Please design the socket that grips the shoulder ball of an indicator arm. All heights are from the ball's centre, with the arm upward.

- The ball is 19.9 mm across, on a 12 mm neck that points down. Its thread is M12, so it can come in through the socket from behind.
- The neck must lean 20° any way, and fold to 90° on one side. A lock nut on the neck starts 14.5 mm from the centre.
- A cup, 18.8 mm across, lies on the ball between 7.5 and 14 mm.
- A cap closes the top. It has a male M22 × 0.75 thread, 6 mm long, below a shoulder at 18 mm, where it is 26 mm across.

The cup pushes the ball down with 2.4 kN when locked, 3.2 kN at most, and the socket must hold it by friction. It must free itself when the push ends. Oil and chips are normal. Yearly need: 4,000.

The push must end in a ring of steel under the ball. The seat is bored to 20 mm and runs 27° below the equator, which narrows the mouth to 17.8 mm. The 19.9 mm ball can't pass it, and a 12 mm neck can still lean more than 20°.

For the fold I mill a notch 12.8 mm wide in one side. It removes about a quarter of the lip, so the rest carries more and springs slightly. By estimate the notch sees 320 MPa at 2.4 kN. Tempered 42CrMo4, with a yield near 750 MPa, takes that without later heat treatment that would distort the seat.

The barrel is 28 mm across, so the wall at the equator is 4 mm and a folded stud's nut clears it by 0.5 mm. The back is open and tapped M22 × 0.75, 6.4 mm deep, so the cap's shoulder seats first. That opening also lets a boring tool reach the seat. The socket is turned, milled and blackened.

The part in FreeCAD (millimetres):

```python
"""Lower socket."""

import FreeCAD as App
import Part
from FreeCAD import Vector
from math import cos, radians, sin, sqrt

BORE, NECK, BARREL, BELLY, TOP, TOP_D, MOUTH, RIM, NOTCH = 20, 12, 28, 11, 25, 19.5, 7, 22.6, 2
SEAM, THREAD, PLUG = 18, 22, 6  # the socket has a screwed cap, so that its seat is bored and the ball goes in from behind
LIP = 27
BALL_PLAY = 0.1
CAP_PITCH, CAP_SPARE, CAP_RUN_OUT = 0.75, 0.4, 1.2  # DIN 13 fine thread; in the socket it runs past the cap, and its core further
RIM_W = 1
NOTCH_PLAY = 0.8


def polar(r, angle):
    return r * cos(radians(angle)), r * sin(radians(angle))


def bulge(run, rise):
    """Radius of an arc that leaves a straight line by rise over run."""
    return (run ** 2 + rise ** 2) / (2 * rise)


def dome(z):
    """A point of the arc that leads from a socket's belly, over its cap, to the arm."""
    r = bulge(TOP - BELLY, (BARREL - TOP_D) / 2)
    return Vector(BARREL / 2 - r + sqrt(r * r - (z - BELLY) ** 2), 0, z)


def skirt(z):
    """A point of the arc that leads from the barrel down to the rim."""
    r = bulge(MOUTH, (BARREL - RIM) / 2)
    return Vector(BARREL / 2 - r + sqrt(r * r - z * z), 0, z)


def seat(angle):
    """A point of the ball's seat."""
    r, z = polar(BORE / 2, angle)
    return Vector(r, 0, z + BALL_PLAY)


r = BORE / 2
barrel_top = Vector(BARREL / 2, 0, BELLY)
barrel_bottom = Vector(BARREL / 2, 0, 0)
rim_outer = Vector(RIM / 2, 0, -MOUTH)
rim_inner = Vector(RIM / 2 - RIM_W, 0, -MOUTH)
profile = [
    Part.LineSegment(seat(0), Vector(r, 0, SEAM)),
    Part.LineSegment(Vector(r, 0, SEAM), dome(SEAM)),
    Part.Arc(dome(SEAM), dome((SEAM + BELLY) / 2), barrel_top),
    Part.LineSegment(barrel_top, barrel_bottom),
    Part.Arc(barrel_bottom, skirt(-MOUTH / 2), rim_outer),
    Part.LineSegment(rim_outer, rim_inner),
    Part.LineSegment(rim_inner, seat(-LIP)),
    Part.Arc(seat(-LIP), seat(-LIP / 2), seat(0)),
]
wire = Part.Wire([curve.toShape() for curve in profile])
part = Part.Face(wire).revolve(Vector(0, 0, 0), Vector(0, 0, 1), 360)

thread_depth = PLUG + CAP_SPARE
core_depth = thread_depth + CAP_RUN_OUT
down = Vector(0, 0, -1)
part = part.cut(Part.makeCylinder((THREAD - CAP_PITCH) / 2, core_depth, Vector(0, 0, SEAM), down))
part = part.cut(Part.makeCylinder(THREAD / 2, thread_depth, Vector(0, 0, SEAM), down))

notch_w = NECK + NOTCH_PLAY
left = Vector(0, -notch_w / 2, NOTCH)
right = Vector(0, notch_w / 2, NOTCH)
sides = Part.makePolygon([
    right,
    Vector(0, notch_w / 2, -2 * MOUTH),
    Vector(0, -notch_w / 2, -2 * MOUTH),
    left,
])
arch = Part.Arc(left, Vector(0, 0, NOTCH + notch_w / 2), right).toShape()
notch = Part.Face(Part.Wire(sides.Edges + [arch])).extrude(Vector(BARREL, 0, 0))

result = part.cut(notch)
Part.show(result)
```
